At the tip of a rescue robot's flipper a free-running wheel turns the belt round. The belt has T10 teeth, 2.5 mm deep and 5.3 mm wide at the base, and must wrap a circle of 26 teeth; along its middle runs a guide rib 13 mm wide and 6.5 mm high. The wheel runs on two ball bearings, 20 x 32 x 7 mm, whose outer faces an axle holds 44 mm apart, between side plates 71 mm apart. A hard landing presses one tip with 400 N. Mud, grit and water come in with the belt, nothing is lubricated, and four wheels are made a year.

Unlubricated teeth in grit suggest a plastic that slides well and does not rust. Acetal is also stiff enough to be turned to a bearing fit. The wheel is turned from both faces, and its 26 gaps are milled.

The rim is 80.8 mm across and 44 mm wide. A groove 14.5 mm wide and 7.5 mm deep takes the guide rib with 0.75 mm to spare on each side, and keeps the belt from running off. The tooth gaps are 6.6 mm wide, with a round root from the cutter.

Each bearing seat is 0.08 mm under size, as plastic gives more than metal. At 400 N a seat bears 200 / (32 x 7) = 0.9 MPa. Eight 9 mm holes lighten the wheel and leave about 4 mm of wall to groove and seats.

CAD program (FreeCAD, mm):

```python
"""Tip idler."""

import math

import FreeCAD as App
import Part
from FreeCAD import Vector

LEAD_IN = 0.5
PLASTIC_PRESS = 0.08
BELT_PITCH = 10
BELT_LAND = 1.0
GUIDE_ANGLE = 20
TIP_TEETH = 26
TIP_R = TIP_TEETH * BELT_PITCH / math.tau
PULLEY_W = 44
GAP_W, GAP_R, GAP_ANGLE = 6.6, 2.1, 25  # the tooth gaps have the cutter's round root
GROOVE_W, GROOVE_DEEP = 14.5, 7.5
TIP_HOLES, TIP_HOLE_D, TIP_HOLE_R = 8, 9, 24.5
IDLER_BEARING = (20, 32, 7)  # 6804
IDLER_BORE = 28


def corners(section):
    """The (radius, z) outline of a turned piece from its (diameter, z) or (diameter, z, chamfer) corners."""
    points, outline = [Vector(p[0] / 2, 0, p[1]) for p in section], []
    for k, (p, given) in enumerate(zip(points, section)):
        if len(given) > 2:
            for q in (points[k - 1], points[(k + 1) % len(points)]):
                outline.append(p + (q - p).normalize() * given[2])
        else:
            outline.append(p)
    return outline


def half_section(section):
    outline = corners(section)
    return Part.Face(Part.makePolygon(outline + [outline[0]]))


def at_angle(r, angle):
    return r * math.cos(angle), r * math.sin(angle)


def gap_outline(radius):
    """One T10 tooth gap on +x of a pulley: mouth, end of the flank, root."""
    lean = math.radians(GAP_ANGLE)
    centre = radius - (GAP_W / 2 - GAP_R / math.cos(lean)) / math.tan(lean)
    return (radius + 1, GAP_W / 2 + math.tan(lean)), (centre - GAP_R * math.sin(lean), GAP_R * math.cos(lean)), (centre - GAP_R, 0)


def tooth_gaps(radius, teeth):
    mouth, flank, root = gap_outline(radius)
    z = -PULLEY_W
    start, end = Vector(flank[0], flank[1], z), Vector(flank[0], -flank[1], z)
    arc = Part.Arc(start, Vector(root[0], root[1], z), end).toShape()
    sides = Part.makePolygon([end, Vector(mouth[0], -mouth[1], z), Vector(mouth[0], mouth[1], z), start])
    gap = Part.Face(Part.Wire([arc] + sides.Edges)).extrude(Vector(0, 0, 2 * PULLEY_W))
    return [gap.rotated(Vector(0, 0, 0), Vector(0, 0, 1), 360 * k / teeth) for k in range(teeth)]


def rim_section(pitch_r):
    """The turned rim with its guide groove, from -z to +z."""
    d, half = 2 * (pitch_r - BELT_LAND), PULLEY_W / 2
    floor = GROOVE_W / 2 - GROOVE_DEEP * math.tan(math.radians(GUIDE_ANGLE))
    return [(d, -half, LEAD_IN), (d, -GROOVE_W / 2), (d - 2 * GROOVE_DEEP, -floor), (d - 2 * GROOVE_DEEP, floor), (d, GROOVE_W / 2), (d, half, LEAD_IN)]


def idler_bore():
    """Two bearing seats, from +z to -z."""
    seat, half, wide = IDLER_BEARING[1] - PLASTIC_PRESS, PULLEY_W / 2, IDLER_BEARING[2]
    return [(seat, half, LEAD_IN), (seat, half - wide), (IDLER_BORE, half - wide), (IDLER_BORE, wide - half), (seat, wide - half), (seat, -half, LEAD_IN)]


TIP_IDLER_SECTION = rim_section(TIP_R) + idler_bore()
TIP_HOLE_AT = [at_angle(TIP_HOLE_R, math.tau * k / TIP_HOLES) for k in range(TIP_HOLES)]


def make_tip_idler():
    idler = half_section(TIP_IDLER_SECTION).revolve(Vector(0, 0, 0), Vector(0, 0, 1), 360)
    holes = [Part.makeCylinder(TIP_HOLE_D / 2, 2 * PULLEY_W, Vector(x, y, -PULLEY_W)) for x, y in TIP_HOLE_AT]
    idler = idler.cut(holes)
    return idler.cut(tooth_gaps(TIP_R - BELT_LAND, TIP_TEETH))


result = make_tip_idler()
Part.show(result)
```
